- Floor of a cart's battery bay, within 820 x 510 mm. Datum: its middle; x forward, y left.
- It rests on two lengthwise rails, which take M6 screws anywhere along y = +/-240, and on 30 mm joists at x = -315, -215, 0 and 165.
- Two 16 kg batteries stand side by side, each 175 mm along x and 278 mm along y, together centred on (-25, 10).
- Their holders need M6 screws at x = -165, -55 and 55 with y = -144 and 164, and at x = -215 and 165 with y = -100, 10 and 120.
- A stand needs M6 at y = -240, x = -232, -216 and -5.
- Cables drop through a grommet for a 32 mm hole at (348, 185). Their clips take M4 screws at y = 193.5, x = -340, -140, 60 and 250, from above only.
- Bare 24 V terminals are near. 100 a year.

Near bare terminals the floor should not conduct, so it is phenolic laminate rather than sheet metal. At 8 mm it is also thick enough to tap: the four M4 clip screws hold in the board itself and need no nuts underneath.

The widest open gap under a battery is 185 mm. One battery at its middle gives 157 N x 185 / 4 = 7.3 N m, which is 2.5 MPa over a 278 mm strip.

The board is routed to 818 x 508 mm, 1 mm clear all round, with 4 mm corners. Along the rails it has eight slots, 50 x 7 mm, instead of round holes, so the rail's nuts need not sit at exact places. Washers bridge the slots.

The fifteen holes for holders and stand are 6.6 mm, and the grommet's is 32 mm. All are drilled in the same set-up as the outline.

The part in CadQuery (millimetres):

```python
"""Bay floor."""

import math
import cadquery as cq

P = 30
LENGTH = 880
WIDTH = 570
END, SIDE = LENGTH / 2, WIDTH / 2  # outer faces
IN_X, IN_Y = END - P, SIDE - P  # inner faces
LEDGE_Y = IN_Y - P / 2  # inner slot of the wide floor rails
BOARD_T = 8
CLEAR = {3: 3.4, 4: 4.5, 5: 5.5, 6: 6.6, 8: 9}
FLOOR_SLOT, FLOOR_SCREWS = (50, 7), [(x, y) for x in (-320, -180, 180, 320) for y in (-LEDGE_Y, LEDGE_Y)]
ROUTED_R = 4
CLIP_Y = 212.5
CLIP_BOLT = -19
CLIPS = [(x, CLIP_Y) for x in (-340, -140, 60, 250)]  # on the bay floor, clear of the joists
GROMMET_AT = (348, 185)
GROMMET_HOLE = 32
AXLE_X = -265
JOIST_X = 50  # the two joists over the drives, from the axle
BATTERY = (175, 278, 175)
PACK_Y = 10
ANGLE = 30
ANGLE_PITCH = 110
ANGLE_SHIFT = -30
PACK_HALF = BATTERY[0]  # two side by side
TIE_X = PACK_HALF + ANGLE / 2
PACK_X = AXLE_X + JOIST_X + TIE_X  # the rear angle lies over a joist
END_ANGLE_Y = BATTERY[1] / 2 + ANGLE / 2
END_ANGLE_BOLTS = [(PACK_X + ANGLE_SHIFT + k * ANGLE_PITCH, PACK_Y + s * END_ANGLE_Y) for s in (-1, 1) for k in (-1, 0, 1)]
SIDE_ANGLE_BOLTS = [(PACK_X + s * TIE_X, PACK_Y + k * ANGLE_PITCH) for s in (-1, 1) for k in (-1, 0, 1)]
UPRIGHT_X = -224
UPRIGHT_BOLTS = (-8, 8)
BRACE_ANGLE = 30
BRACE_Z = 135
BRACE_RUN = (BRACE_Z - 20) / math.tan(math.radians(BRACE_ANGLE))
BRACE_FOOT_W = 40
BRACE_X = UPRIGHT_X + BRACE_RUN + BRACE_FOOT_W / 2
STAND_BOLTS = [*[(UPRIGHT_X + u, -LEDGE_Y) for u in UPRIGHT_BOLTS], (BRACE_X, -LEDGE_Y)]
FLOOR_HOLES = END_ANGLE_BOLTS + SIDE_ANGLE_BOLTS + STAND_BOLTS
CLIP_TAPS = [(x, y + CLIP_BOLT) for x, y in CLIPS]

board = (
    cq.Workplane("XY")
    .box(2 * IN_X - 2, 2 * IN_Y - 2, BOARD_T, centered=(True, True, False))
    .edges("|Z")
    .fillet(ROUTED_R)
    .faces(">Z")
    .workplane(origin=(0, 0, 0))
    .pushPoints(FLOOR_SCREWS)
    .slot2D(*FLOOR_SLOT)
    .cutThruAll()
    .pushPoints(FLOOR_HOLES)
    .hole(CLEAR[6])
    .pushPoints([GROMMET_AT])
    .hole(GROMMET_HOLE)
    .pushPoints(CLIP_TAPS)
    .hole(4)  # M4
)

result = board
```
